The tractor's lower link slides onto this pin and is kept there by a 10 mm linch pin.

- Category 1 link: pin diameter 21.8 to 22.0 mm, ball 35 mm wide. The linch-pin hole is at least 39 mm from the shoulder that stops the ball.
- The pin sits in a steel lug 15 mm thick with a 24.5 mm hole. The shoulder must stand 6 mm outside the lug's outer face, to give the standard hitch span.
- There is free room on the lug's inner side.
- The link pulls square to the pin with 3.8 kN, up to 22.5 mm from the shoulder.
- Owners must be able to replace a worn pin with a spanner.
- Mud, rain and rubbing from the ball.

Two per implement, 800 a year.

A replaceable pin that wears calls for medium-carbon steel and a nut, so it is turned from C45 bar and zinc plated.

The working end is 21.9 mm across and 62 mm long, with a long chamfer to guide the ball on. The 12 mm linch hole is centred 45 mm from the shoulder, which leaves the 35 mm ball some side play.

A collar 36 mm across and 6 mm thick does two jobs. Its outer face stops the ball at the required distance, and its inner face seats on the lug.

Behind it is an M24 stud, 48 mm long, for a lock nut. The first 6 mm are plain, so the thread begins inside the lug. Even if the lug gave no support there, the thread's core would see 3,800 × 34.5 / 820 mm³ = 160 MPa, well within C45.

CAD program (CadQuery, mm):

```python
"""Lower hitch pin."""

import cadquery as cq

LOWER_D = 21.9
LINCH_HOLE = 12
LOWER_L, LOWER_LINCH, LOWER_THREAD, COLLAR_D, COLLAR_T = 62, 45, 48, 36, 6  # collar and M24 stud


def turned(profile):
    """A piece turned about z, from the (diameter, z) corners of its half section."""
    return (
        cq.Workplane("XZ")
        .polyline([(d / 2, z) for d, z in profile])
        .close()
        .revolve(360, (0, 0), (0, 1))
    )


def cross_drilled(blank, *holes):
    """Holes along x, each given as (diameter, z)."""
    for d, z in holes:
        drill = cq.Workplane("YZ", origin=(0, 0, z)).circle(d / 2).extrude(COLLAR_D, both=True)
        blank = blank.cut(drill)
    return blank


LOWER = [(0, LOWER_L), (LOWER_D - 6, LOWER_L), (LOWER_D, LOWER_L - 5), (LOWER_D, 0), (COLLAR_D, 0), (COLLAR_D, -COLLAR_T),
         (24, -COLLAR_T), (24, 2 - COLLAR_T - LOWER_THREAD), (20, -COLLAR_T - LOWER_THREAD), (0, -COLLAR_T - LOWER_THREAD)]

result = cross_drilled(turned(LOWER), (LINCH_HOLE, LOWER_LINCH))
```
